A robot's front bumper slides on two of these rods; 60 a year. Each links the bumper to a plastic guide, carries the return spring and ends the stroke.

Measure from the guide's front face. The guide is 50 mm long. Its bore is 10.2 mm high and widened sideways, to 16 mm at the face, so that the bumper can rock. The bumper is a 304 stainless tube of 19 mm, with its centre 63 mm ahead of the face and a 10 mm hole in its rear wall. The spring is 21 mm outside and 17.4 mm inside, and must be 40 mm long at rest, between the face and the rod. The bumper may travel 20 mm, then the rod must stop against the face. At rest, a 3 mm steel flag with a 5.5 mm hole bears on the guide's rear face and has to be fixed to the rod.

A corner hit can put 500 N on one rod. Splashes reach it.

Every feature here is round and on one axis, so the rod is turned from bar. It is 304, like the bumper tube, because it is welded into it.

From front to rear:

- A 9.9 mm spigot enters the tube's hole and ends 2 mm short of the tube's centre.
- A collar of 22 mm, 3 mm thick, seats the 21 mm spring 40 mm ahead of the guide.
- A step of 17 mm centres the spring from inside. It ends 20 mm ahead of the guide, so its shoulder is also the travel stop.
- The 9.9 mm shank runs through the guide with 0.3 mm of play in height, and ends flush with the rear face.
- An M5 thread, 12 mm deep, holds the flag, which ends the way out.

The stop shoulder is wider than the 16 mm slot, and after a straight push it bears on about 86 mm² of plastic: 500 N give 6 MPa. The spigot then sees 6.5 MPa. A corner hit pushes in one rod alone and, with 280 mm between the two rods, tilts it by 4 degrees, so the shoulder lands on its edge. The guide is acetal, which yields at about 65 MPa: 500 N need 8 mm², so the edge dents it by about 0.1 mm, and the stop holds. The load is then up to 8.5 mm off the axis and bends the spigot: 4.3 Nm give 45 MPa, so 51 MPa in all, against a yield strength of 205 MPa. The rod is 111 mm long in all.

CAD program (OpenSCAD, mm):

```openscad
// Push rod. z runs to the rear from the spring's seat; the step ends the bumper's travel.

$fn = 96;
eps = 0.01;

BUMPER_Y = -43;
PUSH_D = 10;
BUMPER_TRAVEL = 20;
GUIDE_Y = 45;
GUIDE = [44, 50, 24];
PUSH_COLLAR_Y = -20;
PUSH_TAP = 12;
PUSH_END_Y = GUIDE_Y + GUIDE[1] / 2;
PUSH_COLLAR_D = 22;
PUSH_STEP_D = 17;
PITCH = [[3, 0.5], [4, 0.7], [5, 0.8], [6, 1], [8, 1.25], [10, 1.5]];  // ISO 261 coarse

PUSH_SPRING = GUIDE_Y - GUIDE[1] / 2 - PUSH_COLLAR_Y;

start = BUMPER_Y + 2 - PUSH_COLLAR_Y;
stop = PUSH_SPRING - BUMPER_TRAVEL;
end = PUSH_END_Y - PUSH_COLLAR_Y;
d = PUSH_D - 0.1;

// A half section for revolving about z, from corners [diameter, z].
module lathe_section(corners) {
    polygon([for (c = corners) [c[0] / 2, c[1]]]);
}

// A blind hole down from z = 0.
module hole(d, depth) {
    translate([0, 0, -depth])
        cylinder(d = d, h = depth + eps);
}

// A blind thread, drilled three pitches deeper.
module tapped(d, depth) {
    pitch = lookup(d, PITCH);
    hole(d, depth);
    hole(d - pitch, depth + 3 * pitch);
}

difference() {
    rotate_extrude()
        lathe_section([
            [0, start], [d - 1, start], [d, start + 0.5], [d, -3],
            [PUSH_COLLAR_D, -3], [PUSH_COLLAR_D, 0],
            [PUSH_STEP_D, 0], [PUSH_STEP_D, stop],
            [d, stop], [d, end - 0.5], [d - 1, end], [0, end]
        ]);
    translate([0, 0, end])
        tapped(5, PUSH_TAP);
}
```
